When an underwater vehicle springs a leak, a servo lets go of a 2 kg steel weight and the vehicle floats up. I need the piece that the servo turns: it holds the weight until then.

The weight hangs on a 6 mm stem with a 10 mm head on top. The stem comes up through a 12 mm hole in a flat nylon deck, and the head fits through that hole. The servo's axis stands upright, 25 mm from the stem. Its round horn, 20 mm in diameter, faces down 3 mm above the deck and has two M3 threads 14 mm apart. It turns 90° and is rated at 1 N m. Under the horn the deck has a round recess, 22 mm across and 2.5 deep. Two 6.6 mm holes through its floor, 14 mm apart on a line square to that from axis to stem, let the horn's screws in from below while the servo is in its holding position.

The servo must not carry the weight, and a jolt must not shake the stem loose. Water may be salt. Ten a year.

The space between horn and deck is 3 mm, so the piece is a flat 3 mm plate that lies on the deck. The head rests on it and the deck takes the weight; the servo only turns. It is laser-cut from 5052 aluminium, tumbled so that no burr drags, and anodised against salt.

The plate is a fork. An arc-shaped slot of 25 mm radius and 6.6 mm width takes the stem and follows the turning motion, so the stem doesn't move as the fork swings. The head overlaps the slot by 1.7 mm on each side. The stem sits 28° in from the slot's mouth, which keeps a jolt from freeing it. After about 40° the head is clear and drops through; the servo has 90°.

Friction above and below the plate takes 2·0.3·20·0.025 = 0.3 N m of the servo's 1 N m. A round hub of 13 mm radius carries two 3.4 mm holes for the horn's screws, whose heads run in the deck's recess.

The model, in build123d:

```python
"""Latch finger. Turns about the origin; the stem stands at the end of its slot, on the x axis."""

from math import cos, radians, sin
from build123d import *

CLEAR = {3: 3.4, 4: 4.5, 5: 5.5, 6: 6.6, 8: 9}
HORN_D = 20
HORN_HOLES = 14
LINK_D = 6
FINGER_R, FINGER_W, FINGER_T, FINGER_ARC = 25, 21, 3, (-28, 36)  # a fork that slides on the deck, so the servo carries no load


def outline(corners):
    """A polygon whose corners are (x, y) or (x, y, radius)."""
    area = sum(a[0] * b[1] - a[1] * b[0] for a, b in zip(corners, [*corners[1:], corners[0]]))
    with BuildSketch() as face:
        Polygon(*[c[:2] for c in corners[:: 1 if area > 0 else -1]], align=None)
        for x, y, radius in (c for c in corners if len(c) > 2):
            fillet(face.vertices().sort_by_distance((x, y, 0))[0], radius)
    return face.sketch


def polar(radius, angle):
    return radius * cos(radians(angle)), radius * sin(radians(angle))


start, end = FINGER_ARC
with BuildPart() as finger:
    with BuildSketch():
        Circle(FINGER_R + FINGER_W / 2)
        add(outline([(0, 0), polar(3 * FINGER_R, start), polar(3 * FINGER_R, end)]), mode=Mode.INTERSECT)
        Circle(HORN_D / 2 + 3)
        SlotArc(CenterArc((0, 0), FINGER_R, 0, 2 * start, mode=Mode.PRIVATE), CLEAR[LINK_D], mode=Mode.SUBTRACT)
        with GridLocations(0, HORN_HOLES, 1, 2):
            Circle(CLEAR[3] / 2, mode=Mode.SUBTRACT)
    extrude(amount=FINGER_T)

result = finger.part
```
